On the outer side of a walking robot's knee, a round recess gives access to six screws and a cable. It needs a lid that keeps out dust and fingers, takes knocks from furniture, and comes off for service. The recess has a counterbore 60 mm wide and 3 mm deep. Below the floor of that, a bore of 56 mm goes 3 mm deeper, and then the hole narrows to 54 mm. The knee's side is rounded off toward the front and the back, so the counterbore's wall is only about 1.2 mm high at the front, and runs out to nothing at the back. A 4.5 mm cable passes underneath: its top lies about 2 mm below the counterbore's floor in the middle, and about 3 mm below it at the edge. The lid should not stand out of the counterbore. It carries no joint load. Yearly need: 2,000.

Everything about this lid is round, and 2,000 a year don't call for a mould, so I turn it from 6061-T6. Aluminium also takes knocks on a thin section.

A spigot of 55.96 mm centres it in the 56 mm bore. It reaches down 2.5 mm, which keeps it above the cable where that leaves at the edge. The rim rests on the counterbore's floor and measures 59.4 mm, so 0.3 mm stays free all round for paint and for a blade to lift it.

The crown is 3 mm high, level with the counterbore's mouth where that has its full depth, and slopes down to 1.2 mm at the rim, so that there is no sharp edge to catch. Underneath it is hollowed to leave 1.5 mm of metal. This saves weight and gives the cable more than 3 mm of air. A peelable silicone under the rim holds it.

Where the counterbore's wall is low, it doesn't hide the lid: this stands out by about 1.8 mm at the front of the knee, and by its whole 3 mm at the back. There the wall runs out, so even the rim stands free by its whole 1.2 mm and can catch. A thinner rim would still stand out there, so I ask the designer of the knee's casting for a lip round the front and the back of the counterbore. It is cast 64 mm across and 3 mm above the counterbore's floor, and is 2 mm thick once the counterbore is milled. Its outer edge is rounded by 1 mm, or it would catch in the rim's place. The lid is drawn to suit: inside that lip its crown is level with the mouth all round, and its rim lies 1.8 mm below it. On a knee without the lip, the lid still stands out.

CAD program (build123d, mm):

```python
"""Knee lid."""

import math
from build123d import *

SLIP = 0.04
KNEE_LID = (60, 54, 22.5)  # diameter of the counterbore, diameter of the hole at its narrowest, and a height in the knee that isn't used here


def chamfered(points):
    """A lathe profile of (r, z) or (r, z, chamfer), with the chamfers cut."""
    out = []
    for before, here, after in zip([points[-1], *points], points, [*points[1:], points[0]]):
        if len(here) == 2:
            out.append(here)
            continue
        for other in (before, after):
            part = here[2] / math.dist(here[:2], other[:2])
            out.append((here[0] + (other[0] - here[0]) * part, here[1] + (other[1] - here[1]) * part))
    return out


def half_section(points):
    return Face(Wire.make_polygon([(r, 0, z) for r, z in chamfered(points)]))


def tools(cuts):
    return [cut.tool() for cut in cuts]


def lid_profile(lid):
    d, recess, _ = lid
    spigot = (recess + 2 - SLIP) / 2
    return [(0, 3), (d / 2 - 3, 3), (d / 2 - 0.3, 1.2), (d / 2 - 0.3, 0), (spigot, 0), (spigot, -2.5, 0.3), (spigot - 1.5, -2.5), (spigot - 1.5, 1.5), (0, 1.5)]


lid = KNEE_LID
profile = lid_profile(lid)
cuts = ()

with BuildPart() as piece:
    revolve(half_section(profile), Axis.Z)
    if cuts:
        add(tools(cuts), mode=Mode.SUBTRACT)

result = piece.part
```
